A forklift's mast leans forward under load and pulls on two brackets welded to the body's 15 mm front wall. Design the stiffener that carries each bracket's pull to the floor and the roof of the battery bay.

- Heights are from the top of the floor slab. The bay's roof plate, 12 thick, meets the wall's rear face with its top at 1,037.
- The bracket is a 20 mm upright plate standing forward from the wall, from 700 to 913 high. Its inner side is free for welding.
- Pull: 17 kN forward, acting at 837.
- Mast parts begin 105 ahead of the wall.
- Two per truck, 240 a year, painted with the chassis.

The pull acts near the upper end of a span of about 1,031 mm between slab and roof. The bending is 17 kN × 837 × 194 / 1,031 = 2.7 kN·m.

A flat bar on edge suits this: 60 deep and 20 thick, with a section modulus of 12,000 mm³. Taken alone it would see about 223 MPa, which S355 bears, and the wall welded behind it takes a share. A 50 mm bar alone would reach 321 MPa, too close to yield.

The bar is sawn to 1,037 mm, so it stands on the slab and ends level with the roof's top. Its flat side lies against the bracket for a direct weld. It needs no holes or machining, and 45 mm stays free in front of it.

The part in build123d (millimetres):

```python
"""Wall rib."""

from build123d import *

CLEARANCE, LEG_T = 35, 90
LEG_TOP = CLEARANCE + LEG_T
ROOF_Z = 1150
ROOF_T = 12
ROOF_TOP = ROOF_Z + ROOF_T
WALL_RIB_D = 60
PLATE_T = 20


def sketch(plane, *corners):
    """A polygon on that plane; a corner (u, v, r) is rounded."""
    if sum(a[0] * b[1] - b[0] * a[1] for a, b in zip(corners, corners[1:] + corners[:1])) < 0:
        corners = corners[::-1]
    face = Face(Wire.make_polygon([c[:2] for c in corners]))
    for u, v, radius in (c for c in corners if len(c) == 3):
        face = face.fillet_2d(radius, [face.vertices().sort_by_distance((u, v))[0]])
    return plane * face


def plan(*corners):
    return sketch(Plane.XY, *corners)


def rect(u0, u1, v0, v1, radius=None):
    return [(u, v, radius) if radius else (u, v) for u, v in ((u0, v0), (u1, v0), (u1, v1), (u0, v1))]


with BuildPart() as rib:
    extrude(plan(*rect(0, WALL_RIB_D, -PLATE_T / 2, PLATE_T / 2)), ROOF_TOP - LEG_TOP)

result = rib.part
```
